A robot's front bumper comes in two halves that must move as one. This part joins them at the nose and guides them on a fixed peg.

Datum: floor under the robot's centre; x forward, y left, z up, in mm.

- The halves' flanges have their top faces at z 60, with 3.4 mm holes at x 164.5, y ±14 and x 163, y ±24. M3 screws come from below and reach z 63.
- The peg is 6 mm across at x 153, y 0. A shoulder lies under the joint at z 59.8, and a 12 mm washer above it at z 62.8.
- The bumper slides back 5 mm and turns 0.8° either way about the peg.
- Two fixed uprights start at y ±12.5, x 137 to 141. The part must pass between them when pushed back.
- Nothing may stand ahead of x 172.
- Blows on the nose carry up to 0.84 J.
- One is needed a year.

The washer leaves 2.8 mm above the flanges, so the joint has to be thin, and aluminium sheet of 2.28 mm fits with 0.5 mm to float. It is laser-cut in one outline. The four holes are tapped M3, which gives about four and a half threads each and needs no nuts.

The peg's slot is 6.6 mm wide and 14.6 mm long. That allows the 5 mm slide with 1.8 mm to spare at each end, and 0.3 mm each side lets the bumper turn.

The middle is 16 mm wide and passes between the uprights with 4.5 mm each side. Two arms reach out to y ±29, so each half has two screws and cannot swivel on one. Ahead of the slot 8.2 mm of sheet remains to keep the halves in line under a blow; that is to be proved by a bump test.

The model, in build123d:

```python
"""Bumper tie. x and y are as in the brief; z 0 is its underside, which lies on the flanges at z 60."""

from build123d import *

HANDS = (-1, 1)  # right, left
BUMPER_STROKE = 5
BUMPER_GUIDE = (153, 0)
BUMPER_PEG_D = 6
TIE_T, TIE_OUTLINE, TIE_SCREWS = 2.28, [(145, 8), (159, 8), (158, 29), (168, 29), (171, 8)], [(x, hand * y) for hand in HANDS for x, y in ((164.5, 14), (163, 24))]
UP = (0, 0, 1)


def both_sides(half):
    return half + [(x, -y) for x, y in reversed(half)]


def holes(points, d):
    with Locations(*points):
        Circle(d / 2, mode=Mode.SUBTRACT)


with BuildPart() as part:
    with BuildSketch() as outline:
        Polygon(*both_sides(TIE_OUTLINE)[::-1], align=None)
        fillet(outline.vertices(), 2)
        with Locations((BUMPER_GUIDE[0] + BUMPER_STROKE / 2, 0)):
            SlotCenterToCenter(BUMPER_STROKE + 3, BUMPER_PEG_D + 0.6, mode=Mode.SUBTRACT)
        holes(TIE_SCREWS, 3)
    extrude(amount=TIE_T, dir=UP)

result = part.part
```
